The camera head of an inspection robot stands on this vertical shaft and turns without end, while three 4 mm cables and a slip ring's 16.6 mm rubber sleeve sit inside it. Depths are below the head's turntable, which has a 24 mm centring bore and four M4 screws on a 42 mm circle: a 55 mm lip seal runs from 1.5 to 9.5 mm, two 40 × 68 × 15 mm bearings start at 12.5 and 42.5 mm with a spacer between, then come a gear (bore 30 mm, 13 mm long, 5 mm key, 12 N m), a shim and an encoder ring down to 76.5 mm, all drawn up by a 7 mm M25 × 1.5 locknut at 30 N m. Water reaches the seal, and 100 are made a year.

A seal running on a wet shaft calls for stainless steel, and grade 303 turns well. Seats and thread are cut in one chucking, so gear and encoder ring run true to the bearings.

Diameters step down from the top, which lets everything slide on from below: 55 mm for the seal, 40 mm for the bearings, 30 mm for gear and ring, then the M25 thread. Under the seal's land a 46 mm shoulder, 1 mm high, touches only the upper bearing's inner ring.

The 16 mm bore passes the three cables and grips the rubber sleeve. The thinnest wall is at the thread relief, 22.8 mm outside. The nut pulls with about 30 / (0.2 × 0.025) = 6 kN, which over 207 mm² is 29 MPa. A 4 mm high pilot centres the turntable, and the four M4 threads are 7.5 mm deep in the thick top.

The part in FreeCAD (millimetres):

```python
"""Pan spindle. z is the height above the ground; the turntable's underside, from which the depths count, is at z = 568.5."""

import math
import FreeCAD as App
import Part
from FreeCAD import Vector

PITCH = {2: 0.4, 3: 0.5, 4: 0.7, 5: 0.8, 6: 1.0, 8: 1.25}
KEY = (5, 5, 3, 2.3)
B6008 = (40, 68, 15)  # bore, outside, width
PAN_SEAL = (55, 72, 8)
LEAD_IN = 0.5
SLIP = 0.04
SEAT_FITS = {B6008: (0.01, 0.02)}
PAN_BEARING_Z = (511, 541)
SPINDLE_BORE, SPINDLE_Z, SPINDLE_PILOT, SPINDLE_PCD, SPINDLE_THREAD = 16, (484, 568.5), 24, 42, 25
GEAR_SEAT = 30
GEAR_Z = 498
GEAR_L = 13
GEAR_KEY = 10
RING_T = 4
RING_SHIM = (30, 42, 2)
PAN_RING_Z = GEAR_Z - RING_SHIM[2] - RING_T
RELIEF = 2.5
X = Vector(1, 0, 0)
Z = Vector(0, 0, 1)


def polar(radius, degrees):
    return radius * math.cos(math.radians(degrees)), radius * math.sin(math.radians(degrees))


def circle_of(radius, count, first=0):
    return [polar(radius, first + 360 * k / count) for k in range(count)]


def section(*points):
    """The half section of a round piece from corners (diameter, z), or (diameter, z, chamfer)."""
    spots, path = [Vector(p[0] / 2, 0, p[1]) for p in points], []
    for k, (spot, point) in enumerate(zip(spots, points)):
        neighbours = spots[k - 1], spots[(k + 1) % len(spots)]
        path += [spot + (n - spot).normalize() * point[2] for n in neighbours] if len(point) > 2 else [spot]
    return Part.Face(Part.makePolygon(path + path[:1]))


def tapped(at, size, depth):
    """A blind metric thread down from a point, with its deeper core hole."""
    return [Part.makeCylinder(size / 2, depth, at, Z * -1),
            Part.makeCylinder((size - PITCH[size]) / 2, depth + 3 * PITCH[size], at, Z * -1)]


def journal(bearing):
    return bearing[0] + SEAT_FITS[bearing][0]


def key_seat(shaft, z, length, key=KEY):
    """The place of a key that lies along a shaft on the z axis, on its +x side; its length and its width."""
    return Vector(shaft / 2 - key[2], 0, z), length, key[0]


def shaft_keyway(place, length, width):
    r = width / 2
    s = length / 2 - r
    a, b = place + Vector(0, -r, -s), place + Vector(0, -r, s)
    c, d = place + Vector(0, r, s), place + Vector(0, r, -s)
    slot = Part.Wire([
        Part.LineSegment(a, b).toShape(),
        Part.Arc(b, place + Z * (length / 2), c).toShape(),
        Part.LineSegment(c, d).toShape(),
        Part.Arc(d, place - Z * (length / 2), a).toShape(),
    ])
    return Part.Face(slot).extrude(X * (2 * width))


SPINDLE_HOLES = circle_of(SPINDLE_PCD / 2, 4, 45)
SPINDLE_KEY = key_seat(GEAR_SEAT, GEAR_Z + GEAR_L / 2 - 0.5, GEAR_KEY)

(low, top), seat, land = SPINDLE_Z, GEAR_SEAT - SLIP, PAN_SEAL[0]
nut, shoulder = PAN_RING_Z + 0.5, PAN_BEARING_Z[1] + B6008[2]
profile = section((SPINDLE_BORE, low, LEAD_IN), (SPINDLE_THREAD, low, 1), (SPINDLE_THREAD, nut - RELIEF), (SPINDLE_THREAD - 2.2, nut - RELIEF), (SPINDLE_THREAD - 2.2, nut), (seat, nut, LEAD_IN), (seat, PAN_BEARING_Z[0] + 0.5),
                  (journal(B6008), PAN_BEARING_Z[0] + 0.5, LEAD_IN), (journal(B6008), shoulder), (46, shoulder), (46, shoulder + 1), (land, shoulder + 1, 1), (land, top, LEAD_IN),
                  (SPINDLE_PILOT - SLIP, top), (SPINDLE_PILOT - SLIP, top + 4, LEAD_IN), (SPINDLE_BORE, top + 4, 1))
spindle = profile.revolve(Vector(0, 0, 0), Z, 360)
for x, y in SPINDLE_HOLES:
    for hole in tapped(Vector(x, y, top), 4, 7.5):
        spindle = spindle.cut(hole)
spindle = spindle.cut(shaft_keyway(*SPINDLE_KEY))

result = spindle
Part.show(result)
```
